Design the band that holds a patient's lower leg in a powered brace.

- It goes right round the leg and closes behind the calf, without tools.
- In front it is fixed to a flat metal arm by two M4 screws, level with each other and 20 mm apart.
- A stiff shell, 160 mm high and 3 mm thick, and an 8 mm foam liner lie inside its front half. The shell spreads the load.
- Calf girths: 300 to 360 mm over clothing.
- Load: the knee drive's peak of 80 N m acts 140 mm below the knee, so up to 570 N pulls the calf forward through the band's two sides.
- Closing tape: hook and loop, 60 mm high, 1.5 mm thick when closed.
- Opened and closed several times a day; 200 a year.

A single band with a long lap needs no buckle against the calf. It is 3 mm fabric, laser-cut and shaped over a form to an oval about 150 mm wide and 126 mm deep, with 55 mm bends.

The strip is 64 mm high, to carry the 60 mm tape, and about 580 mm long. The ends lap by 120 mm behind the calf. From there the band takes in 80 mm and lets out 50 mm, which covers calves of 270 to 400 mm.

Each side carries 285 N. Let out fully, 70 mm of lap remains, and 285 / (70 × 60) = 0.07 N/mm² in shear; the tape's hold after many openings is to be tested.

Two 4.5 mm holes, 20 mm apart, take the M4 screws in front. The shell is glued inside the band there, so the screw heads bear on the shell and not on cloth.

The part in build123d (millimetres):

```python
"""Shin strap. It laps by 120 behind the calf, takes in 80 and lets out 50: calves of 270 to 400."""

import math
from build123d import *

CLEAR = {3: 3.4, 4: 4.5, 5: 5.5, 6: 6.6, 8: 9, 10: 11}  # ISO 273 medium
TAPE_T = 1.5  # hook and loop, closed
SHIN_BRACKET_T = 7.94
SHIN_FRONT = -82
SHIN_FIX = 10
SHIN_X = 91
SHIN_HALF = 75
SHIN_R = 55
SHIN_STRAP_W = 64
STRAP_T = 3
SHIN_BACK = 45
SHIN_LAP = (60, 20)
DOWN = (Align.CENTER, Align.CENTER, Align.MAX)


def facing(at, way):
    """A place whose z points along way."""
    return Plane(origin=at, z_dir=way).location


def polar(radius, angle):
    return radius * math.cos(math.radians(angle)), radius * math.sin(math.radians(angle))


def bore(d, depth):
    Cylinder(d / 2, depth, align=DOWN, mode=Mode.SUBTRACT)


def strip(path, t):
    """The edge view of a strip t thick whose middle follows path; a corner is (x, y, radius of the middle)."""
    points = [Vector(p[0], p[1]) for p in path]
    ways = [(b - a).normalized() for a, b in zip(points, points[1:])]
    edges, ends = [], []
    for side in (t / 2, -t / 2):
        aside = lambda way: Vector(-way.Y, way.X) * side
        start = last = points[0] + aside(ways[0])
        for corner, (*_, radius), a, b in zip(points[1:], path[1:-1], ways, ways[1:]):
            half = math.acos(a.dot(b)) / 2
            enter, leave = corner - a * radius * math.tan(half) + aside(a), corner + b * radius * math.tan(half) + aside(b)
            crown = corner + (b - a).normalized() * radius * (1 / math.cos(half) - 1) + aside((a + b).normalized())
            edges += [Edge.make_line(last, enter)] if (enter - last).length > 1e-6 else []
            edges.append(Edge.make_three_point_arc(enter, crown, leave))
            last = leave
        edges.append(Edge.make_line(last, points[-1] + aside(ways[-1])))
        ends.append((start, points[-1] + aside(ways[-1])))
    return Face(Wire(edges + [Edge.make_line(a, b) for a, b in zip(*ends)]))


def trail(start, heading, *legs):
    """The path of a strip that sets off along heading; a leg is a straight length, or the (radius, angle) of a bend to the left."""
    at, path = Vector(start), [start]
    for leg in legs:
        if isinstance(leg, tuple):
            radius, angle = leg
            leg = radius * math.tan(math.radians(abs(angle) / 2))
            at += Vector(polar(leg, heading))
            path.append((at.X, at.Y, radius))
            heading += angle
        at += Vector(polar(leg, heading))
    return path + [(at.X, at.Y)]


def shin_screws(d):
    with Locations(*[facing((SHIN_X + x, SHIN_FRONT - SHIN_BRACKET_T, 0), (0, -1, 0)) for x in (-SHIN_FIX, SHIN_FIX)]):
        bore(d, 30)


SHIN_FLAT, SHIN_LAYERS = 2 * (SHIN_HALF - SHIN_R), STRAP_T + TAPE_T


def under_lap(out):
    """The start of a path along the shin strap's inner end, out from its middle."""
    return trail((SHIN_X, SHIN_BACK + out), 0, SHIN_FLAT / 2, (SHIN_R - SHIN_LAYERS + out, -SHIN_LAP[0]), 1)[:0:-1] + [(SHIN_X - SHIN_HALF - out, SHIN_BACK + out, SHIN_R + out)]


outer, inner, front, lap = SHIN_X - SHIN_HALF, SHIN_X + SHIN_HALF, SHIN_FRONT + STRAP_T / 2, SHIN_BACK + SHIN_LAYERS
tongue = trail((SHIN_X, lap), 180, SHIN_FLAT / 2, (SHIN_R + SHIN_LAYERS, SHIN_LAP[1]), 6)[1:]
with BuildPart() as strap:
    extrude(strip([*under_lap(0), (outer, front, SHIN_R), (inner, front, SHIN_R), (inner, lap, SHIN_R), *tongue], STRAP_T), SHIN_STRAP_W / 2, both=True)
    shin_screws(CLEAR[4])

result = strap.part
```
